A rubber diaphragm in a deluge valve needs something stiff in its middle. Closed, that keeps the rubber flat on a 16 mm weir and on 8 mm ribs. Open, it takes the stop.

The rubber's floor is flat over 91 mm diameter, and the insert needs at least 2 mm of rubber round its edge. It is moulded in, with its middle bare on the stop side. Measured from its centre, the stops are four round pads, 16 mm across, at x, y = ±20.

At test pressure, 25.8 bar, the worst case is the open position. About 14 kN then acts evenly on the face and about 11 kN pulls round the edge, all toward the pads. It must not yield, and its edge must not cut the rubber. It stays wet for life. We use 1,200 a year.

A plain disc does this: 84 mm across and 6 mm thick, in 304 stainless because it stays wet. It leaves 3.5 mm to the edge of the flat floor, enough for the rubber round it.

Bending is worst on the diagonal through two opposite pads. Outside it, 7.15 kN of face load acts at 17.8 mm and 5.5 kN of edge load at 26.7 mm, while the third pad pushes back with 6.32 kN at 28.3 mm, and the outer halves of the two pads on the line with 6.32 kN at 3.4 mm. The moment is 127 + 147 − 179 − 21 = 74 Nm. The section modulus is 84 × 6² / 6 = 504 mm³, so the mean stress is 147 MPa, against about 210 at yield. Peaks beside the pads are higher and need a pressure test.

The disc is laser cut, then tumbled to take the sharp edge off before moulding. It needs no holes, as the rubber holds it by the rim.

CAD program (FreeCAD, mm):

```python
"""Diaphragm plate. Moulded in: it keeps the middle flat on the weir and its ribs"""

import FreeCAD as App
import Part
from FreeCAD import Vector

PLATE_D = 84
PLATE_T = 6

result = Part.makeCylinder(PLATE_D / 2, PLATE_T)
Part.show(result)
```
